- A fixed finger for the display hand of a robot arm. It doesn't move or grip, but should look like a jointed finger, slightly curled.
- Each hand takes five: four fingers and a thumb, whose seat is turned over. Ten a year.
- Seat in the palm: round-bottomed, 20.2 mm in diameter and 18.2 mm wide, open to the front. Seats are 27.5 mm apart.
- A 3 mm pin stands in each seat, pointing forward and ending level with the seat's axis. It is 2 mm from that axis toward the palm's inner side, and 1.5 mm from the middle of the seat's width.
- Length: at least 100 mm beyond the seat's axis.
- Knock: 38 N across the finger, in the plane of its curl, 102 mm from the axis.

A hand that never grips needs no hinges, so each finger is one PLA print. Three bones of 51.5, 41 and 28 mm stand at 0, 26 and 43°, which gives a relaxed curl and about 111 mm of length. A barrel of 20 mm at the root of each bone looks like a joint, and the first one fills the palm's seat with 0.1 mm all round for glue. A 3.2 mm hole takes the pin.

The bones are 15 mm wide and 8 mm thick. Just past the first barrel the knock gives 38 × 92 = 3500 N mm, and over 15 × 8² / 6 = 160 mm³ that is about 22 MPa if the section is solid. PLA bears that along its beads.

The barrels are 18 mm wide, but flush with the bones on one side. The finger lies on that side to print, without support, and the beads run along the bones. Turned over, the same piece is the thumb.

The part in FreeCAD (millimetres):

```python
"""Finger. Three fixed bones with a barrel at the root of each; the thumb is the same piece, turned over."""

import math
import FreeCAD as App
import Part
from FreeCAD import Vector

BARREL_D, BARREL_L, BONE_W, BONE_T = 20, 18, 15, 8
BARREL_UP = (BARREL_L - BONE_W) / 2  # barrels and bones are flush on one side
BONES = [(51.5, 0), (41, 26), (28, 43)]  # length, angle
BONE_BLEND, TIP_BEVEL = 1.5, 2.5
KNUCKLE_PIN_D, KNUCKLE_PIN_L, KNUCKLE_PIN_OFF, GLUE = 3, 20, 2, 0.1
X = Vector(1, 0, 0)
Z = Vector(0, 0, 1)


def polar(radius, angle):
    return radius * math.cos(math.radians(angle)), radius * math.sin(math.radians(angle))


def uprights(shape):
    """The straight edges that run the full width of the bones."""
    return [e for e in shape.Edges if isinstance(e.Curve, Part.Line) and e.BoundBox.ZLength > BONE_W - 0.01]


KNUCKLE_PIN = Vector(0, KNUCKLE_PIN_OFF, 0)  # the end of the pin that stands in the finger

joints = [Vector(0, 0, 0)]
pieces = []
for length, angle in BONES:
    place = App.Placement(joints[-1], App.Rotation(Z, angle))
    root = Part.makeCylinder(BARREL_D / 2, BONE_W, Vector(0, 0, -BONE_W / 2))
    bone = Part.makeBox(length, BONE_T, BONE_W, Vector(0, -BONE_T / 2, -BONE_W / 2))
    pieces += [piece.transformed(place.toMatrix()) for piece in (root, bone)]
    joints.append(joints[-1] + Vector(*polar(length, angle), 0))
part = pieces[0].multiFuse(pieces[1:]).removeSplitter()

tip = joints[-1]
part = part.makeFillet(BONE_BLEND, [e for e in uprights(part) if e.CenterOfMass.distanceToPoint(tip) > BONE_T])
corners = sorted(uprights(part), key=lambda e: e.CenterOfMass.distanceToPoint(tip))[:2]
nail, pad = sorted(corners, key=lambda e: e.CenterOfMass.y)
nail_point = nail.CenterOfMass
part = part.makeChamfer(TIP_BEVEL, [pad])
part = part.makeFillet(1, [min(uprights(part), key=lambda e: e.CenterOfMass.distanceToPoint(nail_point))])

barrels = [Part.makeCylinder(BARREL_D / 2, BARREL_L, joint + Z * (BARREL_UP - BARREL_L / 2)) for joint in joints[:-1]]
part = part.multiFuse(barrels).removeSplitter()
part = part.cut(Part.makeCylinder(KNUCKLE_PIN_D / 2 + GLUE, KNUCKLE_PIN_L, KNUCKLE_PIN, X * -1))

result = part.removeSplitter()
Part.show(result)
```
